A 2 kg power strip hangs upright on two of these, hooked into keyholes in the rack. Take the strip's back face as datum.

- Rack side: keyhole for a 6.3 mm neck and a 12 mm head, in 2 mm sheet. The strip is lifted on and off by hand, so the sheet needs some play under the head.
- Strip side: an M4 clinch nut, with thread from 0.6 to 3.5 mm below the datum. A plain washer, 9 mm across and 0.8 mm thick, lies on the back face over the nut's hole.
- Live wires lie further in: go no deeper than 6.5 mm. Outside, stay within 8 mm of the datum.

The worst load is 100 N on one peg, along the strip. It is fitted once, from outside, with thread lock. Dry indoor air. 40,000 a year.

The rack fixes the neck and head diameters; the lengths and the drive are open. The neck is 3 mm long, which leaves 1 mm play on the 2 mm sheet. The head is 2.5 mm thick, so the peg stands 6.3 mm off the strip with its washer.

A 6 mm thread passes right through the nut and ends 5.2 mm deep, short of the wires. With the sheet against the head, 100 N acts 3.4 mm above the nut's thread. Bending at the thread's root is then 100 x 3.4 / 3.04 = 112 MPa, low for steel.

At this volume a headed shape in C10C steel wastes least: the shank is extruded, the head upset with its socket and the thread rolled, then it is zinc plated. The 3 mm hexagon socket is 2.5 mm deep and keeps the head's outline round for the keyhole. Radii of 0.4 mm under the head and round its rims suit heading and slide into the slot without catching.

CAD program (CadQuery, mm):

```python
"""Mounting peg. z = 0 is the neck's seat on the washer, 0.8 outside the strip's back face; +z points to the rack."""

import math

import cadquery as cq

PEG_HEAD = 12
PEG_HEAD_H = 2.5
PEG_NECK = 6.3
PEG_NECK_H = 3
PEG_THREAD, PEG_THREAD_L, PEG_KEY, PEG_KEY_H = 4, 6, 3, 2.5

top = PEG_NECK_H + PEG_HEAD_H
peg = (
    cq.Workplane("XY", origin=(0, 0, -PEG_THREAD_L))
    .circle(PEG_THREAD / 2)
    .extrude(PEG_THREAD_L)
    .faces(">Z")
    .workplane()
    .circle(PEG_NECK / 2)
    .extrude(PEG_NECK_H)
    .faces(">Z")
    .workplane()
    .circle(PEG_HEAD / 2)
    .extrude(PEG_HEAD_H)
)
peg = (
    peg.edges("%CIRCLE")
    .filter(lambda e: e.Center().z > PEG_NECK_H - 0.1)
    .fillet(0.4)
)
peg = peg.faces("<Z").edges().chamfer(0.4)

key = (
    cq.Workplane("XY", origin=(0, 0, top))
    .polygon(6, PEG_KEY / math.cos(math.pi / 6))
    .extrude(-PEG_KEY_H)
)

result = peg.cut(key)
```
